- Guides the sliding rod of a knee support, so that a carer can set its depth.
- Datum: where the axis of the supporting arm meets the rod's axis; x forward along the rod.
- Rod: round, 14 mm, chromed. It slides 122 mm in all and is set by hand.
- Arm: 16 mm round steel bar, welded on square to the rod from the inboard side.
- An M6 clamp lever at x = 51 presses on a flat of the rod from the outboard side, through a nut that is welded to this part.
- The knee pushes forward with 300 N, up to 136 mm to the side of the rod's axis.
- The part is powder-coated, and some powder may enter its bore.
- Two per frame, 600 a year.

The knee's push is off to one side, so it tries to twist the rod out of line: 300 N × 0.136 m = 41 Nm. A long guide turns that into small forces. At 102 mm the rod presses on each end with about 400 N.

The guide runs from 41 mm behind the arm to 61 mm in front of it. That puts the lever's screw at x = 51 with 10 mm of tube beyond it.

It is sawn from 22 × 4 mm steel tube, a stock size whose bore is close to the rod. Welding the arm and nut distorts it, so the bore is drilled out to 14.5 mm afterwards, which leaves a 3.75 mm wall. The 0.5 mm of play allows for powder. Over 102 mm it lets the rod swing about 1 mm to either side, 2 mm in all, at a point 200 mm ahead of the arm, and the lever takes that up. A 6.5 mm cross hole lets the M6 screw through.

The model, in FreeCAD:

```python
"""Knee sleeve. Drawn with z forward along the rod and x outboard; the arm's axis, the brief's datum, is at z = 86."""

import FreeCAD as App
import Part
from FreeCAD import Vector

COATED_PLAY = 0.5
KNEE_ROD_D = 14
SLIDE_D, KNEE_SLEEVE_W, KNEE_LEVER_W = 22, (45, 147), 137
X, Z = Vector(1, 0, 0), Vector(0, 0, 1)


def tube(d, wall, z0, z1):
    outer = Part.makeCylinder(d / 2, z1 - z0, Vector(0, 0, z0), Z)
    bore = Part.makeCylinder(d / 2 - wall, z1 - z0 + 2, Vector(0, 0, z0 - 1), Z)
    return outer.cut(bore)


def sleeve_wall(d, rod, play):
    """What is left of a wall when the bore has been sized."""
    return round((d - rod - play) / 2, 2)


def slide_sleeve(d, rod, z0, z1, screw):
    sleeve = tube(d, sleeve_wall(d, rod, COATED_PLAY), z0, z1)
    hole = Part.makeCylinder(6.5 / 2, d / 2 + 1, Vector(0, 0, screw), X)
    return sleeve.cut(hole)


result = slide_sleeve(SLIDE_D, KNEE_ROD_D, *KNEE_SLEEVE_W, KNEE_LEVER_W)
Part.show(result)
```
